A regulator for nitrogen and clean dry air needs its moving valve piece, 1,500 a year. Supply pressure of up to 34 bar and a spring shut it; a diaphragm pushes it open. Heights are from the seat's lower face.

- Seat: plastic, 4.8 mm bore, with a 120 degree countersink 5.4 mm wide at the lower face.
- Diaphragm: its underside is 12.0 mm up at its upper stop, and sinks 0.4 mm. The valve must shut before that upper stop and open by 0.25 mm at the lower one.
- Well under the seat: 9.0 mm bore, floor 20 mm down.
- Guide in the well: 3.5 mm bore, top 13 mm down.
- Spring on the guide: 6.8 mm outside, 5.2 mm inside, 14 mm free, 4.1 N/mm; about 15 N when shut.
- The piece is dropped in on the free spring and must already be guided then.
- Nothing may rust or shed plating.

One piece of 316L does the sealing, pushing and guiding. The tail is turned first and then held in a collet, so that cone and stem are cut true to each other.

The 120 degree cone matches the seat. The head is 7 mm across: it covers the spring's end, yet leaves 25 mm² in the well, against π × 5.1 × 0.25 × sin 60° = 3.5 mm² at the open seat.

The stem ends 11.85 mm above the seat's lower face. This gap of 0.15 mm lets the cone seat before the diaphragm reaches its upper stop. At 2.4 mm the stem leaves 13.6 mm² free in the seat's bore. It pushes against 22.9 mm² × 3.4 MPa + 15 N = 93 N, or 37 MPa on the 1.8 mm flat of its chamfered tip.

The tail is 3.4 mm thick and 16 mm long, so it is 2 mm inside the guide even on the free spring. A 4.9 mm shoulder under the head centres the spring.

The part in build123d (millimetres):

```python
"""Poppet. Z = 0 is the head's underside, 2.6 mm below the seat's lower face when shut.

BODY_H (the diaphragm's underside), SEAT_Z, WELL_Z and POPPET_Z count from the regulator's base, 29 mm below the seat's lower face.
"""

from math import radians, tan
from build123d import *

SLIP = 0.1
BODY_H = 41
SEAT_Z = 29
SEAT_BORE = 4.8
WELL_Z = 9
GUIDE_H = 7
STEM_D = 2.4
POPPET_D = 7
POPPET_Z = 26.4
TAIL_D = 3.5
TAIL_L = 16
CONE = 120
CONE_EDGE = 0.3
STEM_GAP = 0.15
POPPET_SPRING = (0.8, 6.8, 4, 14, POPPET_Z - WELL_Z - GUIDE_H)


def turned(*outline, mode=Mode.ADD, on=Plane.XY):
    """Revolves an outline of (diameter, height) about the plane's normal."""
    with BuildSketch(Plane(on.origin, on.x_dir, -on.y_dir)) as section:
        Polygon(*[(d / 2, z) for d, z in outline], align=None)
    revolve(section.sketch, Axis(on.origin, on.z_dir), mode=mode)


def rod(d, low, high, mode=Mode.ADD, on=Plane.XY):
    turned((0, low), (d, low), (d, high), (0, high), mode=mode, on=on)


def rims(d, *heights):
    """The round edges of that diameter at those heights."""
    circles = edges().filter_by(GeomType.CIRCLE)
    return [e for e in circles if abs(2 * e.radius - d) < 1e-3 and any(abs(e.arc_center.Z - z) < 1e-3 for z in heights)]


slope = 1 / tan(radians(CONE / 2))
apex, top = SEAT_Z - POPPET_Z + (CONE_EDGE + SEAT_BORE / 2) * slope, BODY_H - STEM_GAP - POPPET_Z
with BuildPart() as p:
    turned((0, 0), (POPPET_D, 0), (POPPET_D, apex - POPPET_D / 2 * slope), (0, apex))
    rod(STEM_D, 0, top)
    rod(POPPET_SPRING[1] - 2 * POPPET_SPRING[0] - 0.3, -1.5, 0)  # centres the spring
    rod(TAIL_D - SLIP, -TAIL_L, 0)
    chamfer(rims(STEM_D, top) + rims(TAIL_D - SLIP, -TAIL_L), 0.3)

result = p.part
```
